- Job: one layer of the 39.9 mm long stator core of a 10-pole servo motor, carrying the field of twelve coils.
- Datum: the shaft axis, with one tooth's middle at 0°.
- Outside: an aluminium housing with a 73.0 mm seat must grip the core. The housing reaches 100 °C.
- A 3 mm dowel lies along the seat, 37.2 mm from the axis at 22°.
- Inside: a rotor 41.3 mm across, and a 42.0 mm bearing that must pass through at assembly.
- Coils: one every 30°, of 1.6 mm wire. Their insulation fits a tooth 6 mm wide, with straight flanks from 22 to 32 mm out. Finished coils lie about 0.3 mm apart, so no winding tool fits between them.
- Load: 7.2 N m at peak over the whole core; field at 333 Hz at top speed.
- Quantity: 570,000 a year.

The field alternates at up to 333 Hz, so the core is built of 0.35 mm M270-35A sheet to limit eddy losses. This quantity pays for a progressive die.

Since no tool fits between finished coils, each tooth must come away for winding. The die lances a joint behind every slot and leaves a tie of about 0.4 mm at the rim. The ties hold the ring together until the stack is bonded and broken apart. A 0.6 mm tongue in each joint brings the segments back into register.

The yoke is about 3.6 mm at the joints. It carries half a tooth's flux, which needs 3 mm. Slot mouths are 3 mm wide.

The outside is 73.08 mm. The nominal grip of 0.08 mm exceeds the 0.053 mm that hot aluminium takes away; looser stacks need adhesive. The bore of 42.3 mm passes the bearing and leaves a 0.5 mm air gap. A notch of 3.15 mm diameter takes the dowel.

The model, in FreeCAD:

```python
"""Stator lamination. Twelve segments, which hang together at their ties until the stack is bonded.

The stack is then broken at the ties, each tooth is wound on a spindle, and the segments are closed again in their old order."""

import math
import FreeCAD as App
import Part
from FreeCAD import Vector

SLOTS = 12
STATOR_D = 73
STATOR_BORE = 42.3
SHRINK_FIT = 0.08
SHEET = 0.35
TOOTH_W, TIP_BACK, YOKE_FLAT, SLOT_MOUTH, SLOT_R = 6, 22, 32, 3, 0.4
TONGUE_AT, TONGUE, JOINT_TIE, LANCE = 34.6, 0.6, 0.4, 0.02  # the joint between two segments
DOWEL_NOTCH = 3.15
DOWEL_R = 37.2
DOWEL_ANGLE = 22

ORIGIN, AXIS = Vector(0, 0, 0), Vector(0, 0, 1)


def tan(angle):
    return math.tan(math.radians(angle))


def turned(point, angle):
    c, s = math.cos(math.radians(angle)), math.sin(math.radians(angle))
    return (point[0] * c - point[1] * s, point[0] * s + point[1] * c)


def rounded_path(corners):
    """Lines and arcs through corners (x, y, z, radius)."""
    points, edges, spans = [Vector(*c[:3]) for c in corners], [], []
    for k, here in enumerate(points):
        radius = corners[k][3]
        if not radius:
            spans.append((here, None, here))
            continue
        back = (points[k - 1] - here).normalize()
        on = (points[(k + 1) % len(points)] - here).normalize()
        half = back.getAngle(on) / 2
        reach = radius / math.tan(half)
        middle = here + (back + on).normalize() * (radius / math.sin(half) - radius)
        spans.append((here + back * reach, middle, here + on * reach))
    for k, (start, middle, end) in enumerate(spans):
        if middle is not None:
            edges.append(Part.Arc(start, middle, end).toShape())
        edges.append(Part.LineSegment(end, spans[(k + 1) % len(spans)][0]).toShape())
    return Part.Wire(edges)


def outline(corners, z=0):
    """A flat face at height z through corners (x, y, radius), counter-clockwise."""
    return Part.Face(rounded_path([(x, y, z, r) for x, y, r in corners]))


def disc(radius, center=ORIGIN):
    return Part.Face(Part.Wire(Part.makeCircle(radius, center)))


def dowel_place():
    """The dowel's centre, from the shaft axis, with a tooth's middle on +x."""
    return turned((DOWEL_R, 0), DOWEL_ANGLE)


def slot_corners():
    """One slot, between the tooth on +x and the next; its mouth runs into the bore."""
    pitch, side, mouth = 360 / SLOTS, TOOTH_W / 2, SLOT_MOUTH / 2
    lip = (TIP_BACK, TIP_BACK * tan(pitch / 2) - mouth / math.cos(math.radians(pitch / 2)))
    half = [(*turned((STATOR_BORE / 2 - 1.5, -mouth), pitch / 2), 0), (*lip, 0.25), (TIP_BACK, side, SLOT_R), (YOKE_FLAT, side, SLOT_R)]
    other = [(*turned((x, -y), pitch), r) for x, y, r in reversed(half)]
    return [*half, (YOKE_FLAT, YOKE_FLAT * tan(pitch / 2), 5), *other]


def joint_line(aside=0):
    """The lanced joint behind one slot, with its tongue; it stops at a tie on the rim."""
    line = [(YOKE_FLAT, 0), (TONGUE_AT - TONGUE, 0), (TONGUE_AT, TONGUE), (TONGUE_AT + TONGUE, 0), (STATOR_D / 2 - JOINT_TIE, 0)]
    return [turned((x, y + aside), 180 / SLOTS) for x, y in line]


# The circles start in the dowel notch and in a slot mouth, so no seam is left on the rim or a tooth
blank = disc((STATOR_D + SHRINK_FIT) / 2).rotated(ORIGIN, AXIS, DOWEL_ANGLE)
bore = disc(STATOR_BORE / 2).rotated(ORIGIN, AXIS, 180 / SLOTS)

slot = outline(slot_corners())
joint_points = [Vector(x, y, 0) for x, y in [*joint_line(), *reversed(joint_line(LANCE))]]
joint = Part.Face(Part.makePolygon(joint_points + joint_points[:1]))

cutouts = [bore]
for k in range(SLOTS):
    cutouts.append(slot.rotated(ORIGIN, AXIS, k * 360 / SLOTS))
    cutouts.append(joint.rotated(ORIGIN, AXIS, k * 360 / SLOTS))
cutouts.append(disc(DOWEL_NOTCH / 2, Vector(*dowel_place(), 0)))

lamination = blank.cut(cutouts).extrude(Vector(0, 0, SHEET))

result = lamination
Part.show(result)
```
